Two boxes in each cooling cabinet, 400 a year, house a 15 kW motor drive and its switchgear. Take the centre of the back as datum. Four M5 nuts in the wall behind lie 150 to either side, 210 below and 290 above. Neighbouring boxes stand at 385 mm pitch, and there is 340 mm of depth. The drive, 160 x 350 x 210 deep, is centred 50 below, with M5 screws at ±65 and ±165 from its centre; rail units up to 125 high are centred 240 above, the rail's screws at ±140. The drive's and the rail's screws pass through the back into M5 nuts of their own in the wall. All must come out forward. A main switch with a 64 mm square front, a 54 mm barrel and four M4 screws at ±24 from its centre must work with the cover off. Cables use M40 glands above and below; a 120 mm fan blows in from beneath. Separate sides and a screwed cover complete the box. Coolant may drip from above.

I fold back, floor, top and two front strips from one blank of 2 mm mild steel, with four bends. The sides are welded on, so the top has no open seam for drips. It is laser cut and coated, with the earth points left bare.

The box is 356 wide, 680 high and 240 deep, which leaves about 30 in front of the drive. The front strips follow from what must come out. The lower one is 112 high and ends at 228 below the centre; the drive's foot is at 225, so it passes over. The upper lip is 30 high and ends at 310, above the rail units at 302.5.

The lower strip also holds the main switch, in a 55 hole, so the switch stays put when the cover is off. Both strips have 6.4 holes for pressed nuts that take the cover's screws. The top and floor have 40.5 gland holes, and the floor has 5 mm slots for the fan's air. Mounting holes in the back are 7 mm.

CAD program (FreeCAD, mm):

```python
"""Power box. Back, top and floor; its front is open above the fascia."""

import FreeCAD as App
import Part
from FreeCAD import Vector

SIDES = (-1, 1)
CLEAR = {4: 4.5, 5: 5.5, 8: 9, 10: 11, 12: 14, 16: 18, 20: 22}
PANEL_HOLE = 7
SKIN, EDGE = 2, 30  # thickness of the sheet; height of the upper front strip
BOX_W = 356
BOX_H = 680
BOX_D = 240
FASCIA = 112
BOX_SCREWS = [(150 * i, z) for i in SIDES for z in (-210, 290)]
COVER_SCREWS = [(150 * i, z) for i in SIDES for z in (FASCIA - 12 - BOX_H / 2, BOX_H / 2 - 18)]
ISOLATOR_AT = (100, -BOX_D, 42 - BOX_H / 2)
ISOLATOR_D = 54
ISOLATOR_SCREWS = [(24 * i, 24 * j) for i in SIDES for j in SIDES]
DRIVE_Z, DRIVE_SCREWS = -50, [(65 * i, 165 * j) for i in SIDES for j in SIDES]
DIN_Z, DIN_SCREW_X = (240, -50), (-140, 140)  # EN 60715 rail, 35 x 7.5
GLAND_Y = 80
BOX_GLAND_HOLE = 40.5
BOX_FAN_BORE = 115.6
BOX_FAN_HOLES = [(52.5 * i, 52.5 * j) for i in SIDES for j in SIDES]
BOX_FAN_AT = (-100, -120)


def rounded(width, depth, height, r):
    """Block centred on the box, with its edges along x rounded."""
    block = Part.makeBox(
        width, depth, height, Vector(-width / 2, -(BOX_D + depth) / 2, -height / 2)
    )
    edges = [e for e in block.Edges if abs(e.tangentAt(e.FirstParameter).x) > 0.9]
    return block.makeFillet(r, edges)


def grille(bore, holes, at):
    """Slots of 5 over a fan's mouth, and its screw holes."""
    r = bore / 2 - 1
    at = Vector(*at)
    tools = []
    for y in range(-8 * int(r / 8 - 0.5), int(r - 4), 8):
        width = 2 * round((r ** 2 - y ** 2) ** 0.5)
        tools.append(Part.makeBox(width, 5, SKIN, at + Vector(-width / 2, y - 2.5, 0)))
    for x, y in holes:
        tools.append(Part.makeCylinder(CLEAR[4] / 2, SKIN, at + Vector(x, y, 0)))
    return tools


def sheet_holes(points, d, y):
    """Holes at (x, z) through an upright sheet, from y to y + SKIN."""
    return [Part.makeCylinder(d / 2, SKIN, Vector(x, y, z), Vector(0, 1, 0)) for x, z in points]


DRIVE_HOLES = [(x, DRIVE_Z + z) for x, z in DRIVE_SCREWS]
DIN_HOLES = [[(x, z) for x in DIN_SCREW_X] for z in DIN_Z]
BOX_HOLES = {power: BOX_SCREWS + DIN_HOLES[0] + (DRIVE_HOLES if power else DIN_HOLES[1]) for power in (True, False)}
CLINCH_HOLE = 6.4
power = True

h = BOX_H / 2

# folded sheet, open at both sides and in front between the fascia and the top rim
box = rounded(BOX_W, BOX_D, BOX_H, 2 * SKIN).cut(
    rounded(BOX_W + 2, BOX_D - 2 * SKIN, BOX_H - 2 * SKIN, SKIN)
)
opening = Part.makeBox(
    BOX_W + 2,
    4 * SKIN,
    BOX_H - FASCIA - EDGE,
    Vector(-BOX_W / 2 - 1, -BOX_D - 2 * SKIN, FASCIA - h),
)
box = box.cut(opening)

# back
box = box.cut(sheet_holes(BOX_HOLES[power], PANEL_HOLE, -SKIN))

# front rims
box = box.cut(sheet_holes(COVER_SCREWS, CLINCH_HOLE, -BOX_D))
if power:
    x, y, z = ISOLATOR_AT
    screws = [(x + i, z + j) for i, j in ISOLATOR_SCREWS]
    box = box.cut(
        sheet_holes([(x, z)], ISOLATOR_D + 1, y) + sheet_holes(screws, CLEAR[4], y)
    )

# floor and top
box = box.cut(Part.makeCylinder(BOX_GLAND_HOLE / 2, BOX_H, Vector(0, -GLAND_Y, -h)))
box = box.cut(grille(BOX_FAN_BORE, BOX_FAN_HOLES, (*BOX_FAN_AT, -h)))  # air comes in here, and leaves at the top of the cover

result = box
Part.show(result)
```
